A mobile robot's chassis is a mild steel weldment, coated as a whole. At each end, a low pocket between bulkhead and castor deck carries heavy equipment; one design serves both ends. 400 are needed a year. Sizes run from the robot's centre on the floor: x to the end, y sideways, z up.

- Bulkhead: 3 mm sheet, face at x = 119.
- Castor deck: underside at z = 120, with an opening from x = 119 to 302 and y = ±109.
- At one end: a 13 kg battery, 170 x 210 mm, centred at x = 213, lowered in from above and kept from shifting. A strap over it, screwed to the castor deck, presses it down.
- At the other: a computer on two M5 screws at (183, ±93).
- Also there: an insulating block against the underside at z = 40, held by M5 screws at (270 ± 15, 0). Its live M6 studs, with nuts on top, stand at (270, ±34) and (270, ±70) and must stay well clear of steel.

The pocket has to hold a battery sideways and join two welded plates, so I make it part of the weldment: 3 mm S235, the bulkhead's own thickness, cut by laser and bent.

The floor lies at z = 40 to 43. Three walls rise 80 mm to the castor deck's underside, and the bulkhead is the fourth. Their inner faces line up with the deck's opening, so the battery slides straight down with 4 mm free on each side and at the outer end, and 9 mm at the bulkhead. The strap keeps it still within this play; the walls catch it if it slips. The upright corners stay open seams, which keeps it to three simple bends.

Two 28 x 64 mm windows surround the live studs. From the corner of an M6 nut to the steel there are about 8 mm. The computer's holes are 6.4 mm, for pressed-in M5 nuts, so that the computer is screwed down from above with one hand. Both ends get every hole; one blank is worth more than a few saved cuts.

The model, in CadQuery:

```python
"""Tray."""

import math
import cadquery as cq

BOTH = (1, -1)
CLEAR = {3: 3.4, 4: 4.5, 5: 5.5, 6: 6.6, 8: 9, 10: 11}  # ISO 273, medium
CLINCH_HOLE = 6.4
FLOOR_Z = 40
BULK_X = 116
BULK_T = 3
BULK_FACE = BULK_X + BULK_T
CASTOR_H = 120
TRAY_X, TRAY_Y, TRAY_T = 305, 112, 3
COMPUTER_X, COMPUTER_SCREW_Y = 183, 93
PAD_X = 270
PAD_Y = 52
PAD_STUD_PITCH = 36
PAD_BLOCK_SCREWS = [(PAD_X + s * 15, 0) for s in BOTH]

BEND_IN = TRAY_T
BEND_OUT = BEND_IN + TRAY_T
SEAM = TRAY_T + 0.15
RELIEF = 0.75 * TRAY_T  # corner reliefs

FLAT_X, FLAT_Y = TRAY_X - BEND_OUT, TRAY_Y - BEND_OUT
WALL_Z = FLOOR_Z + BEND_OUT
WALL_H = CASTOR_H - WALL_Z


def bend_profile(plane, edge):
    """The section of the bend from the floor up to the wall whose outer face is at edge."""
    centre, k = edge - BEND_OUT, math.sqrt(0.5)
    return (
        plane.moveTo(centre, FLOOR_Z)
        .threePointArc((centre + BEND_OUT * k, WALL_Z - BEND_OUT * k), (edge, WALL_Z))
        .lineTo(edge - TRAY_T, WALL_Z)
        .threePointArc((centre + BEND_IN * k, WALL_Z - BEND_IN * k), (centre, FLOOR_Z + TRAY_T))
        .close()
    )


floor = cq.Workplane("XY", origin=(BULK_FACE, 0, FLOOR_Z)).box(
    FLAT_X - BULK_FACE, 2 * FLAT_Y, TRAY_T, centered=(False, True, False)
)

side_wall = cq.Workplane("XY", origin=(BULK_FACE, TRAY_Y - TRAY_T, WALL_Z)).box(
    TRAY_X - SEAM - BULK_FACE, TRAY_T, WALL_H, centered=False
)
side_bend = bend_profile(cq.Workplane("YZ", origin=(BULK_FACE, 0, 0)), TRAY_Y).extrude(
    FLAT_X - RELIEF - BULK_FACE
)
side = side_bend.union(side_wall)

end_wall = cq.Workplane("XY", origin=(TRAY_X - TRAY_T, 0, WALL_Z)).box(
    TRAY_T, 2 * (TRAY_Y - SEAM), WALL_H, centered=(False, True, False)
)
end_bend = bend_profile(cq.Workplane("XZ"), TRAY_X).extrude(FLAT_Y - RELIEF, both=True)

tray = floor.union(side).union(side.mirror("XZ")).union(end_bend).union(end_wall)

floor_top = cq.Workplane("XY", origin=(0, 0, FLOOR_Z + TRAY_T))
tray = (
    tray.copyWorkplane(floor_top)
    .pushPoints([(COMPUTER_X, s * COMPUTER_SCREW_Y) for s in BOTH])
    .hole(CLINCH_HOLE)
)
tray = tray.copyWorkplane(floor_top).pushPoints(PAD_BLOCK_SCREWS).hole(CLEAR[5])

window = cq.Workplane("XY").box(28, PAD_STUD_PITCH + 28, 8).edges("|Z").fillet(10)
for s in BOTH:
    tray = tray.cut(window.translate((PAD_X, s * PAD_Y, FLOOR_Z)))  # keeps the charging studs clear of the steel

result = tray
```
